Halfway up a stacker's mast, one piece must steady the lift cylinder and hold the fixed ends of two lifting chains. Use x from the centreline, y rearward, z from the floor.

It is carried by a steel cross plate with its face at y 505. That plate has two windows, x 45 to 105 on each side, z 805 to 905, for a spanner.

The cylinder is 70 across and stands upright at x 0, y 570. It is set in from behind and held by a half clamp, with M8 screws at x ±45, z 870.

Each chain pulls up on an M16 anchor at x ±75, y 522.5, with about 9 kN at full pressure; the anchors need nuts above and below. Carriage ribs pass at x 115 to 130 and 250 to 265, from y 560 rearward. 200 trucks a year, one each.

The chains pull close to the cross plate, so a flat shelf is enough: 20 mm S355, laser-cut and welded on edge to the plate, from z 860 to 880.

It is 300 mm wide. The windows interrupt the weld behind each anchor, which keeps it away from the nuts and leaves 180 mm of welded length. Two chains at 9 kN, 17.5 mm from the face, make 315 N·m. On 180 × 20 mm that is 26 MPa.

The wide part stops at y 552, 8 mm short of the passing ribs. Only a neck 112 mm wide goes on to y 570, between the ribs, and ends in half a bore of 70.6 mm. The cylinder has 0.3 mm of room all round, so it is steadied without being squeezed.

The clamp's screws enter the neck's end face. In 20 mm plate an M8 thread leaves 6 mm of metal above and below.

The model, in CadQuery:

```python
"""Ram steady. With its cap it steadies the barrel; it holds the fixed ends of both chains. Welded above and below, between and beside the tie's windows."""

import cadquery as cq


def pair(u):
    return (-u, u)


def grid(us, vs):
    return [(u, v) for u in us for v in vs]


PASS = {3: 3.4, 4: 4.5, 5: 5.5, 6: 6.6, 8: 9, 10: 11, 12: 13.5, 16: 17.5}  # ISO 273 clearance holes
BULK_Y, BULK_T = 478, 12
BACK_Y = BULK_Y + BULK_T
TIE_T = 15
TIE_Y = BACK_Y + TIE_T
RAM_Y = 570
BARREL_D = 70
TREAD_D = 80
CHAIN_X = 75
CHAIN_D = 15
CHAIN_R = (TREAD_D + CHAIN_D) / 2
STEADY_Z = 860
STEADY_T = 20
STEADY_X = 150
STEADY_BORE = BARREL_D + 0.6
CAP_X = 53
CAP_SCREWS = grid(pair(45), [STEADY_Z + STEADY_T / 2])
RIB_Y = 560


def both_sides(corners):
    """The right half of an outline, and its mirror image."""
    return corners + [(-x, y) for x, y in corners[::-1]]


half = [(STEADY_X, TIE_Y), (STEADY_X, RIB_Y - 8), (CAP_X + 3, RIB_Y - 8), (CAP_X + 3, RAM_Y)]
shoulders = cq.selectors.BoxSelector(
    (-STEADY_X - 1, RIB_Y - 9, STEADY_Z + 1),
    (STEADY_X + 1, RIB_Y - 7, STEADY_Z + STEADY_T - 1),
)
steady = (
    cq.Workplane("XY", origin=(0, 0, STEADY_Z))
    .polyline(both_sides(half))
    .close()
    .extrude(STEADY_T)
    .edges(shoulders)
    .fillet(10)
)
steady = (
    steady.copyWorkplane(cq.Workplane("XY", origin=(0, 0, STEADY_Z)))
    .pushPoints([(0, RAM_Y)])
    .circle(STEADY_BORE / 2)
    .cutBlind(STEADY_T)
    .pushPoints(grid(pair(CHAIN_X), [RAM_Y - CHAIN_R]))
    .circle(PASS[16] / 2)
    .cutBlind(STEADY_T)
    .copyWorkplane(cq.Workplane("XZ", origin=(0, RAM_Y, 0)))
    .pushPoints(CAP_SCREWS)
    .circle(8 / 2)
    .cutBlind(20)
)

result = steady
```
